- Keeps a solar panel in its tray on a toy's head, along the left side as seen from the front; a mirrored piece does the right.
- Datum: the centre of the tray's top face. x points to the right as seen from the front, y to the head's back, z up. The tray is 53 mm wide and 54 mm long.
- The panel is 47 × 46 × 3 mm, weighs 11 g, and stands 2.0 mm above the datum. Shade as little of it as possible.
- Blind holes in the tray, 1.6 mm across and 2.5 mm deep, at (−8, 25), (−21, 25) and (−23.8, −24.9).
- A side strut lies outside x = −28.2. Behind y = 27 the space belongs to the electrical contacts.
- The head may be tipped until the panel hangs.
- Fitted by hand after the panel, no glue. 100,000 a year.

The panel hangs with only 0.11 N, so a narrow lip is enough. It covers 1.0 mm of the panel's edge over 38 mm of length, and lies 0.2 mm above its top so that a thick panel still goes in.

The piece is an ABS moulding, parted at the face that lies on the tray, with the core standing up under the lip. It runs down the side and along most of the back, where two of its three ribbed pegs sit; the third is at the front corner. The pegs are 2.4 mm long, just short of the holes' floor.

Its outer face is at x = −27.8, which leaves 0.4 mm to the strut. A thin skirt hangs over the front half of the tray's side. The top rises from the front corner to about 7 mm and falls again to the back. A 3 mm deep groove from below would not be enough to keep the thick side from sinking: up to 4 mm of solid plastic would stay above it, and the back would be a solid bar of 3.8 × 5 mm. So side and back are cored from below until the walls and the top are 1.0 to 1.4 mm thick, with a post 2 mm thick left over each peg. Only near the front corner does the hollow stop 3 mm up, to stay clear of a small pocket in the top; round that pocket the plastic is from 0.6 to 1.9 mm thick. The hollow in the side follows the sloping outer face, so the steel that forms it narrows to 0.5 mm at its highest edge.

The model, in FreeCAD:

```python
"""Left rim: the right one, mirrored to negative x."""

import FreeCAD as App
import Part
from FreeCAD import Vector
from math import acos, cos, radians, sin, tan

DRAFT = 1.0
CORE_DRAFT = 0.6
PLAY = 0.2
LEAD = 0.3
CRUSH = 0.16
PIN_PLAY = 0.1  # between a peg's core and its hole, across
SHAFT = (0, 0)
TRAY_W = 53.0
TRAY_L = 54.0
DECK = -1.0
PANEL_W = 47.0
PANEL_T = 3.0
RIM_PEG, RIM_PEGS = 1.6, [(8, 25), (21, 25), (23.8, -24.9)]


def polar(origin, radius, angle):
    return origin[0] + radius * cos(radians(angle)), origin[1] + radius * sin(radians(angle))


def outline(corners, z=0):
    """A wire through corners (x, y), or (x, y, radius) where they are rounded."""
    runs = []
    for before, corner, after in zip(corners[-1:] + corners[:-1], corners, corners[1:] + corners[:1]):
        p = Vector(corner[0], corner[1], z)
        if len(corner) == 2:
            runs.append([p])
            continue
        a = (Vector(before[0], before[1], z) - p).normalize()
        b = (Vector(after[0], after[1], z) - p).normalize()
        half, radius = acos(a.dot(b)) / 2, corner[2]
        middle = (a + b).normalize()
        runs.append([p + a * (radius / tan(half)), p + middle * (radius / sin(half) - radius), p + b * (radius / tan(half))])
    edges = []
    for run, following in zip(runs, runs[1:] + runs[:1]):
        if len(run) == 3:
            edges.append(Part.Arc(*run).toShape())
        if (following[0] - run[-1]).Length > 1e-6:
            edges.append(Part.LineSegment(run[-1], following[0]).toShape())
    return Part.Wire(edges)


def inset(corners, distance):
    """The corners of a counterclockwise outline with every side moved inwards."""
    moved = []
    for before, corner, after in zip(corners[-1:] + corners[:-1], corners, corners[1:] + corners[:1]):
        a = Vector(corner[0] - before[0], corner[1] - before[1], 0).normalize()
        b = Vector(after[0] - corner[0], after[1] - corner[1], 0).normalize()
        step = distance / (1 + a.dot(b))
        radius = [r - distance for r in corner[2:]]
        moved.append((corner[0] - (a.y + b.y) * step, corner[1] + (a.x + b.x) * step, *radius))
    return moved


def box(x0, x1, y0, y1):
    return [(x0, y0), (x1, y0), (x1, y1), (x0, y1)]


def prism(corners, z0, z1, taper=DRAFT):
    """The outline drawn from z0 to z1, narrowing on its way."""
    end = inset(corners, abs(z1 - z0) * tan(radians(taper)))
    return Part.makeLoft([outline(corners, z0), outline(end, z1)], True, True)


def ribbed_peg(hole, length):
    """A peg that a hand presses in with some 35 N: its eight-sided core is clear of the hole even at the moulding's limits, and only four ribs crush"""
    crest, core = (hole + CRUSH) / 2, (hole - PIN_PLAY) / 2
    way = Vector(0, 0, length)
    body = Part.Face(outline([polar(SHAFT, core, 22.5 + 45 * k) for k in range(8)])).extrude(way)
    ribs = Part.Face(outline([polar(SHAFT, crest, 90 * k) for k in range(4)])).extrude(way)
    section = [(0, 0), (crest + 0.1, 0), (crest + 0.1, length - 3 * LEAD), (0.9 * core - LEAD / 2, length), (0, length), (0, 0)]
    profile = Part.Face(Part.makePolygon([Vector(r, 0, z) for r, z in section]))
    turned = profile.revolve(Vector(0, 0, 0), Vector(0, 0, 1), 360)
    return body.fuse(ribs).removeSplitter().common(turned)


def across(corners, x):
    """An outline in y and z, extruded from -x to x."""
    face = Part.Face(outline(corners))
    face.Placement = App.Placement(Vector(-x, 0, 0), App.Rotation(Vector(1, 1, 1), 120))
    return face.extrude(Vector(2 * x, 0, 0))


def trim_top(shape, x, y, within=0):
    """Cuts along the rim's top and its sloping outer face, or along faces that lie within them."""
    top = across([(-y - 1, 0.4 - within), (-20, 6.2 - within, 3), (-2, 7.2 - within, 30), (y + 1, 4.8 - within), (y + 1, 9), (-y - 1, 9)], 2 * x)
    slope = Part.Face(outline([(x + 0.2 - within, 2.5), (x + 0.2 - within, 8.1), (x - 2 - within, 8.1)]))
    slope.Placement = App.Placement(Vector(0, y + 1, 0), App.Rotation(Vector(1, 0, 0), 90))
    return shape.cut(top).cut(slope.extrude(Vector(0, -2 * (y + 1), 0)))


def make_right_rim():
    """Half of the frame that holds the panel in its tray."""
    x, y, inner, lip = TRAY_W / 2 + 1.3, TRAY_L / 2, PANEL_W / 2 + PLAY, DECK + PANEL_T + PLAY

    skirt = prism(box(x - 1.22, x, -y, 0), 0, -6, CORE_DRAFT)
    skirt = skirt.common(across([(-y + 1, 0), (-25.5, -5.4), (-11, -4.7), (-3, 0)], 2 * x))

    # the coring, in three bays with a post over each peg
    room = prism([(inner + 1.1, 1.4 - y), (x - 1.4, 1.4 - y), (x - 1.4, y - 1.2), (22, y - 1.2), (22, y - 2.6), (inner + 1.1, y - 2.6)], 0, 7)
    room = room.multiFuse([
        prism(box(9, 20, y - 2.6, y - 1.2), 0, 7),
        prism(box(3.9, 7, y - 2.6, y - 1.2), 0, 7),
    ])
    room = trim_top(room, x, y, 1.2)
    room = room.cut(prism(box(24, x, -y, -18.8), 8, 3))  # stays clear of the small pocket in the top

    part = prism([(2.7, y - 3.8), (inner, y - 3.8), (inner, 3.8 - y), (22.8, 3.8 - y), (22.8, -y), (x, -y, 1), (x, y, 1.5), (2.7, y)], 0, 8)
    part = trim_top(part, x, y)
    part = part.fuse(prism(box(inner - 1.2, inner + 0.5, -19, 19), lip, lip + 1.5)).removeSplitter()
    under_rim_lip = prism(box(inner - 1.4, inner + 0.1, -19.2, 19.2), 0, lip)
    part = part.cut(under_rim_lip)
    part = part.fuse(skirt).removeSplitter()
    part = part.cut(room)
    part = part.cut(prism(box(24.4, 25.6, -21.2, -20), 8, 4.2))

    pegs = []
    for at in RIM_PEGS:
        place = App.Placement(Vector(*at, 0), App.Rotation(Vector(1, 0, 0), 180))
        pegs.append(ribbed_peg(RIM_PEG, 2.4).transformed(place.toMatrix()))
    return part.multiFuse(pegs).removeSplitter()


piece = make_right_rim()

result = piece.mirror(Vector(0, 0, 0), Vector(1, 0, 0))
Part.show(result)
```
